A powered bed base stands on a frame with one of these along each side, 40,000 a year. Measured from the head-end leg's axis, the other leg is at 1,400 mm, and cross members 30 mm high meet the inner side at 225, 869 and 1,362 mm, level with the underside. A plate with the deck's two hinges is welded to the inner side, the hinges at 422 and 672 mm; rest posts stand on top at 0 and 1,066 mm. Under each leg position a 70 x 70 x 3 mm plate is welded on, with a nut on it 26.5 mm across and 13 mm high; the leg's stud ends 23 mm above the underside. The load can be taken as 1,895 N at mid-span. Moving parts leave 65 mm of height above the underside, and there is 150 mm free beyond each leg. Use is indoors.

Treated as a beam on its two legs, the rail sees 1,895 x 1,400 / 4 = 663 Nm. A square tube of 40 x 40 x 2.5 mm has a section modulus of about 4.1 cm³, so the stress is 160 MPa. S355 steel leaves room for the deck's own weight and for the welds. The square section also gives flat faces for everything that is welded on.

The rail is sawn to 1,472 mm, 36 mm past each leg, so that it runs over the full length of the 70 mm leg plates. The nuts have to stand inside the tube, so a 28 mm hole goes through the lower wall at each leg, 0.75 mm clear of the nut all round. The upper wall stays whole. These holes take most of the wall's width, but they sit over the legs, where the bending moment is close to nothing. Black powder coat follows welding.

CAD program (OpenSCAD, mm):

```openscad
/*
Side rail, along x, with the head end at +x.

The origin is on the tube's centre line, level with the hinge that lies 422 from the head-end leg; the underside is at z = -20.
*/

$fn = 96;

LEG_Y = [-978, 422];
SOCKET_ROOM = 28;
RAIL = [40, 40, 2.5];
RAIL_OVER = 36;
RAIL_ENDS = [LEG_Y[0] - RAIL_OVER, LEG_Y[1] + RAIL_OVER];

module rounded_rect(w, h, r) {
    offset(r = r)
        offset(delta = -r)
            square([w, h], center = true);
}

// Along x.
module box_tube(section, start, end) {
    w = section[0];
    h = section[1];
    wall = section[2];
    translate([start, 0, 0])
        rotate([90, 0, 90])
            linear_extrude(height = end - start)
                difference() {
                    rounded_rect(w, h, 2 * wall);
                    rounded_rect(w - 2 * wall, h - 2 * wall, wall);
                }
}

module sockets() {
    for (y = LEG_Y)
        translate([y, 0, -RAIL[1]])
            cylinder(h = RAIL[1], d = SOCKET_ROOM);
}

difference() {
    box_tube(RAIL, RAIL_ENDS[0], RAIL_ENDS[1]);
    sockets();
}
```
